- Keeps a float upright under the vacuum port of a waste bottle's lid, so that rising liquid shuts the port before it reaches the pump.
- Datum: the bottle's rim. The lid has an M22 x 1.5 internal thread from 9.5 to 18.5 mm above it.
- The port hangs inside that thread: 11.5 mm across at most, with its seat facing down 1 mm below the datum. The pipe behind it narrows to 4.5 mm.
- Float: 14.5 mm across at its top, 13.5 mm at its flat foot, and 52.5 mm long with its pad. It weighs 3.3 g and must fall 10 to 20 mm clear of the seat.
- The port shuts with the liquid 31 mm below the datum. Until then the pump draws air from the bottle, and this stream must not lift the float.
- The user takes the part off to clean the float. Steam at 121 °C for 20 minutes.
- Yearly quantity: 1,500, one per bottle.

The air must pass above the float. Two 8 mm windows therefore stand level with the port's seat, about 8 mm above the resting float and 25 mm above the shut-off level. Together they have 100 mm², against 16 mm² in the pipe and 14 mm² in the two inlet holes at the float's foot, so little air is drawn up past the float.

- **Length:** 86 mm. The floor's upper face lies 65.9 mm below the rim, so the float travels 65.9 - 1 - 52.5 = 12.4 mm.
- **Bore:** 15.2 mm at the floor, widening to 16.8 at the thread. The float has about 0.8 mm of room a side, and the core draws out through the threaded end.
- **Floor:** 1.6 mm thick, with an 8 mm hole that is small enough to hold the float. The resting float covers this hole with its flat foot. If it beds tight and liquid gets in by this hole alone, the liquid must stand 3.3 g / 0.50 cm² = 66 mm above the floor to lift it, but runs in at the windows at 60 mm and can reach the pump.
- **Inlet holes:** two 3 mm holes therefore go through the wall, centred 3.5 mm above the floor's underside and in line with the windows, so that liquid also gets in beside the float. It then floats in 22 mm of liquid. The flat of its foot is 11.5 mm across, inside a rounded edge. Even if this flat stays dry around the floor's hole, over 0.54 cm², the float lifts at 34 mm: there it displaces 5.1 cm³, and the dry ring takes off 0.54 cm² x 34 mm = 1.8 cm³, which leaves the 3.3 g.
- **Thread:** 9 mm of M22 x 1.5, so the guide unscrews for cleaning.

Clear polycarbonate lets the user see whether the float moves, and it stands the steam. The mould parts through the axis to form the thread; the windows and the inlet holes are drilled afterwards.

CAD program (build123d, mm):

```python
"""Float guide, thread up; z = 0 is the underside of its floor, 67.5 mm below the bottle's rim."""

from build123d import *

GUIDE_D, GUIDE_NECK, GUIDE_L, GUIDE_THREAD, GUIDE_WALL, WINDOW_Z, WINDOW_D = 20, 22, 86, 9, 1.6, 66, 8
GUIDE_HOLE_Z, GUIDE_HOLE_D = 3.5, 3  # inlet holes, just above the floor
ALONG_X = Plane.YZ.location


def cut(shape):
    add(shape, mode=Mode.SUBTRACT)


def outline(points):
    """A polygon; a third number rounds that corner."""
    turn = 1 if sum(a[0] * b[1] - a[1] * b[0] for a, b in zip(points, [*points[1:], points[0]])) > 0 else -1
    with BuildSketch() as sketch:
        Polygon(*[p[:2] for p in points[::turn]], align=None)
        for x, y, r in (p for p in points if len(p) == 3):
            fillet(sketch.vertices().sort_by_distance((x, y, 0))[0], r)
    return sketch.face()


def turned(points):
    """A closed outline of (diameter, z), revolved about z."""
    with BuildPart() as p:
        with BuildSketch(Plane.XZ):
            add(outline([(d / 2, *rest) for d, *rest in points]))
        revolve(axis=Axis.Z)
    return p.part


def rod(d, z0, z1, end=None, bore=0):
    return turned([(bore, z0), (d, z0), (end or d, z1), (bore, z1)])


windows = True

with BuildPart() as p:
    add(turned([(WINDOW_D, 0), (GUIDE_D - 1.5, 0.3), (GUIDE_D, GUIDE_L - GUIDE_THREAD - 4), (GUIDE_NECK, GUIDE_L - GUIDE_THREAD), (GUIDE_NECK, GUIDE_L), (WINDOW_D, GUIDE_L)]))
    cut(rod(GUIDE_D - 2 * GUIDE_WALL - 1.6, GUIDE_WALL, GUIDE_L, end=GUIDE_D - 2 * GUIDE_WALL))
    if windows:
        cut(Pos(0, 0, WINDOW_Z) * ALONG_X * rod(WINDOW_D, -GUIDE_D, GUIDE_D))
        cut(Pos(0, 0, GUIDE_HOLE_Z) * ALONG_X * rod(GUIDE_HOLE_D, -GUIDE_D, GUIDE_D))  # liquid gets in beside the resting float

result = p.part
```
